Two of these fasten the handle of a ratcheting brake tool together, which makes 40,000 a year.

- Each joins a stack of three flat steel parts: 3 mm, 4.5 mm and 3 mm. All three have 4.7 mm holes.
- The pair stands 17.5 mm apart along the handle.
- A hand pulls with 150 N, 91 mm beyond the outer one. The outer fastener then carries 150 x (91 + 17.5) / 17.5 = 930 N, across its axis, from the middle part to both outer ones.
- The joint is never opened, and must not work loose.
- Hands and gloves pass over both ends, so there can be no sharp edges.
- Damp, road salt and brake dust.

A permanent joint that must not loosen is a rivet's work. A 4.5 mm shank enters the 4.7 mm holes easily, and the set tail clamps the stack. The load crosses two sections: 930 / (2 x 15.9) = 29 MPa. Soft cold-heading steel C10C bears that easily, and it has to be soft for the tail to form without cracks.

The head is a dome 8 mm across and 3 mm high. The upset tail is smaller, 6.5 mm across and 2.2 mm high. Both rims are rounded to 0.3 mm, so gloves don't catch. Between them the shank spans the stack's 10.5 mm.

Rivets are cold headed from wire and barrel plated with nickel. An orbital riveter then forms the tail over the last plate.

CAD program (CadQuery, mm):

```python
"""Handle rivet. As set: the head below, the upset tail above."""

import math

import cadquery as cq

SIDE_T = 3
BAR_T = 4.5
STACK = BAR_T + 2 * SIDE_T
RIVET_D = 4.5
RIVET_HEAD = (8, 3, 0.5)
RIVET_TAIL = (6.5, 2.2, 1)
RIM_R = 0.3  # of headed rims
head = RIVET_HEAD

rivet = cq.Workplane("XY").circle(RIVET_D / 2).extrude(STACK / 2, both=True)
for side, (across, high, rim) in (-1, head), (1, RIVET_TAIL):
    seat, brim, crown = [side * (STACK / 2 + z) for z in (0, rim, high)]
    rise = high - rim
    dome_r = ((across / 2) ** 2 + rise**2) / (2 * rise)
    half = math.asin(across / 2 / dome_r) / 2
    middle = (dome_r * math.sin(half), crown - side * dome_r * (1 - math.cos(half)))
    dome = (
        cq.Workplane("XZ")
        .moveTo(0, seat)
        .lineTo(across / 2, seat)
        .lineTo(across / 2, brim)
        .threePointArc(middle, (0, crown))
        .close()
        .revolve(360, (0, 0), (0, 1))
        .faces("%CYLINDER")
        .edges("%CIRCLE")
        .fillet(RIM_R)
    )
    rivet = rivet.union(dome)

result = rivet
```
